- Turns the helium on its way into a compressor and mixes in two streams of oil.
- Datum: the crossing of all pipe axes.
- From above: copper gas pipe, 12.7 mm, its end at 15; 10 mm of it should be held.
- To the rear: steel suction tube, 15.875 mm, its end at 6.7, held for 6 mm.
- From left and right: copper oil pipes, 6.35 mm, their ends at 6.7, held for 6 mm. One brings 2 l/min, the other a trickle; the oil should enter as jets across the gas.
- All four are torch brazed.
- Gas passages: 10 mm or more.
- Pressure: up to 26 bar.
- The compressor's wall is 34 mm behind the datum.
- Made 150 times a year, without dedicated tools.

Four pipes meet at right angles, which suits a square block with straight holes. It is sawn from 25.4 mm brass bar, C360, which drills cleanly and takes silver braze to both copper and steel. It stands 37.7 mm high: 25 mm above the crossing, to hold 10 mm of gas pipe, and 12.7 mm below.

The gas comes down a 10.5 mm hole that ends just under the rear passage, so little oil can collect there, and leaves to the rear through 10 mm. About 4.8 mm of brass remains under the drill's point.

The oil enters from both sides through 3 mm holes. At 2 l/min that is 4.7 m/s, a jet straight across the gas.

Each pipe has a socket slightly over its size: 12.8, 16 and 6.4 mm. The narrower hole behind leaves a step that stops the pipe at the right depth. The widest socket still has 4.7 mm of wall. Four drilling directions finish the block, and it is tumbled.

CAD program (CadQuery, mm):

```python
"""Injection block."""

import math
import cadquery as cq

RIGHT = (1, 0, 0)
LEFT = (-1, 0, 0)
BACK = (0, 1, 0)
UP = (0, 0, 1)
DRILL_POINT = 140
GAS_SOCKET, GAS_LAP, GAS_PASSAGE = 12.8, 10, 10.5  # for the copper gas pipe
OIL_SOCKET = 6.4  # for the copper oil pipes
SUCTION_SOCKET = 16
BLOCK_W = 25.4
BLOCK_TOP = 25
BLOCK_LAP = 6
BLOCK_WELL = -6
BLOCK_PORTS = [(BACK, 10, SUCTION_SOCKET), (LEFT, 3, OIL_SOCKET), (RIGHT, 3, OIL_SOCKET)]  # way, passage, socket


def drilled(d, mouth, end, angle=DRILL_POINT):
    """A hole along z that ends in the drill's point."""
    tip = end + math.copysign(d / 2 / math.tan(math.radians(angle / 2)), end - mouth)
    return (
        cq.Workplane("XZ")
        .polyline([(0, mouth), (d / 2, mouth), (d / 2, end), (0, tip)])
        .close()
        .revolve(360, (0, 0, 0), (0, 1, 0))
    )


half = BLOCK_W / 2
piece = (
    cq.Workplane("XY", origin=(0, 0, -half))
    .rect(BLOCK_W, BLOCK_W)
    .extrude(half + BLOCK_TOP)
    .cut(drilled(GAS_PASSAGE, BLOCK_TOP, BLOCK_WELL))
)

# A brazing socket in the top
piece = piece.cut(
    cq.Workplane("XY", origin=(0, 0, BLOCK_TOP - GAS_LAP)).circle(GAS_SOCKET / 2).extrude(GAS_LAP)
)

for way, passage, seat in BLOCK_PORTS:
    port = cq.Workplane(cq.Plane(origin=(0, 0, 0), xDir=UP, normal=way))
    piece = piece.cut(port.circle(passage / 2).extrude(half))
    piece = piece.cut(port.workplane(offset=half - BLOCK_LAP).circle(seat / 2).extrude(BLOCK_LAP))

result = piece
```
